In each pole of a 600 A air switch, a thin arcing blade snaps out of fixed contacts and draws an arc. Two half-shells enclose its path and must help to cool the arc. This is the half on the outer side. Datum: the joint plane, with x forward from the insulator's top and y up from the jaw.

- The blade's tip is 5.6 mm thick. It enters from below and leaves forward.
- A copper bracket 4.76 mm thick lies centred in the joint, from x 0 to 42 and y -38 to 59. It has 5.5 mm holes at x 26, y -25 and 49.
- A sprung contact, 20 mm wide, lies at y 22. Its tip spans x 54 to 85, with its back 6.8 mm from the joint, and gives way by 1.8 mm. Its leaf reaches back to x 15 and is riveted to the bracket at x 23 and 34; the rivets' heads stand 5.5 mm from the joint.
- A spring 10 mm across backs it at x 69.5. It needs a seat 20.8 mm from the joint and pushes with 32 N.
- A barrier stands 45 mm from the joint.
- 900 a year.

The walls themselves can cool the arc if they give off gas in its heat, and melamine does. It is compression-moulded, since the pockets would be slow to machine at 900 a year. Walls and pockets have 1° of draft and open toward the joint or away from it, so the tool needs no slides.

The arc must stay close to the walls. This half holds 4.5 mm of a 9 mm slot, which leaves the 5.6 mm tip 1.7 mm on each side. Over the last 15 mm the slot flares by 3.5 mm a side, so that a returning blade finds its way in. The outline is a quarter disc of 156 mm radius, and the slot runs 74 mm from the contact's tip to the rim.

Half the bracket lies in a 2.4 mm recess. The contact's leaf has a room 8 mm deep, which clears the rivets' heads by 2.5 mm. The contact's tip has a pocket 10 mm deep, so that it can give way. A bore, 10.5 mm across at its foot, seats the spring. Over both, the outside bulges to keep 3.5 mm of wall. The highest boss stands 24.3 mm from the joint, well short of the barrier.

The part in CadQuery (millimetres):

```python
"""Chute half A. Moulded of a resin that gives off gas in the arc; the joint face lies on z = 0."""

import math

import cadquery as cq

LEAF = 0.76
PLATE = 4.76
CLEAR = {5: 5.5, 6: 6.6, 8: 9, 10: 11}
PIVOT = 60
ARC_W = 16
BASE_HALF = 38
CHUTE_T = 11
CHUTE_BACK = 11
CHUTE_TOP = 72
CHUTE_R = 156
CHUTE_FLARE, CHUTE_FLARE_L = 3.5, 15  # the slot's mouth is so much wider on each side
BRACKET_TOP, BRACKET_OUT = 59, 42
CHUTE_BOLTS = ((26, -25), (26, 49))
CONTACT_Y = 22
ARC_SLOT = 9
CONTACT_ROOM = (74, 26)
CONTACT_ROOM_X = 51
CONTACT_ROOM_DEEP = 8
CONTACT_OUT = 6
CATCH_X = PIVOT + ARC_W / 2 + 1.5
TIP_ROOM, TIP_ROOM_X, TIP_ROOM_DEEP, BLISTER_WALL = (36, 24), 69, 10, 3.5
BACKING_OD = 10
BACKING_L = 14
BACKING_AT, BACKING_POCKET, BACKING_SEAT = (CATCH_X, CONTACT_Y), BACKING_OD + 1.2, CONTACT_OUT + LEAF + BACKING_L


def centred(z, w, h, at, r, height):
    """A drafted block with rounded corners, standing on the plane at z."""
    face = cq.Sketch().rect(w, h).vertices().fillet(r)
    return cq.Workplane("XY", origin=(at[0], at[1], z)).placeSketch(face).extrude(height, taper=1)


def oblong(u0, u1, v0, v1, r, height):
    return centred(0, u1 - u0, v1 - v0, ((u0 + u1) / 2, (v0 + v1) / 2), r, height)


def disc(z, d, at, height):
    return cq.Workplane("XY", origin=(at[0], at[1], z)).circle(d / 2).extrude(height, taper=1)


def chute_blank():
    front, foot = CHUTE_BACK + CHUTE_R, CHUTE_TOP - CHUTE_R
    diagonal = CHUTE_R * math.sqrt(0.5)
    fan = (
        cq.Sketch()
        .segment((CHUTE_BACK, CHUTE_TOP), (CHUTE_BACK, foot))
        .arc((CHUTE_BACK, foot), (CHUTE_BACK + diagonal, CHUTE_TOP - diagonal), (front, CHUTE_TOP))
        .segment((front, CHUTE_TOP), (CHUTE_BACK, CHUTE_TOP))
        .assemble()
        .vertices()
        .fillet(5)
    )
    w, h = (size + 2 * BLISTER_WALL for size in TIP_ROOM)
    blister = centred(CHUTE_T, w, h, (TIP_ROOM_X, CONTACT_Y), 5, TIP_ROOM_DEEP + BLISTER_WALL - CHUTE_T)
    backing = disc(CHUTE_T, BACKING_POCKET + 2 * BLISTER_WALL, BACKING_AT, BACKING_SEAT + BLISTER_WALL - CHUTE_T)
    return cq.Workplane("XY").placeSketch(fan).extrude(CHUTE_T, taper=1).union(blister).union(backing)


def arc_slot():
    """Half of the room in which the arcing blade runs; it flares toward the chute's rim."""
    front, foot, half = CHUTE_BACK + CHUTE_R, CHUTE_TOP - CHUTE_R, ARC_SLOT / 2
    throat, beyond = CHUTE_R - CHUTE_FLARE_L, CHUTE_R + CHUTE_FLARE_L
    return (
        cq.Workplane("YZ", origin=(CHUTE_BACK, CHUTE_TOP, 0))
        .polyline([(0, 0), (beyond, 0), (beyond, half + 2 * CHUTE_FLARE), (throat, half), (0, half)])
        .close()
        .revolve(360, (0, 0, 0), (0, 1, 0))
        .intersect(oblong(BRACKET_OUT + 0.5, front + 10, foot - 10, BRACKET_TOP + 0.5, 4, CHUTE_T))
    )


bracket_room = (
    cq.Workplane("XY")
    .center((BRACKET_OUT + 8) / 2, (BRACKET_TOP - BASE_HALF) / 2)
    .rect(BRACKET_OUT + 8, BRACKET_TOP + BASE_HALF + 0.6)
    .extrude(PLATE / 2, taper=1)
)
bolt_holes = cq.Workplane("XY").pushPoints(CHUTE_BOLTS).circle(CLEAR[5] / 2).extrude(20, both=True)

result = (
    chute_blank()
    .cut(arc_slot())
    .cut(bracket_room)
    .cut(centred(0, *CONTACT_ROOM, (CONTACT_ROOM_X, CONTACT_Y), 2, CONTACT_ROOM_DEEP))
    .cut(centred(0, *TIP_ROOM, (TIP_ROOM_X, CONTACT_Y), 1.5, TIP_ROOM_DEEP))
    .cut(disc(0, BACKING_POCKET, BACKING_AT, BACKING_SEAT))
    .cut(bolt_holes)
)
```
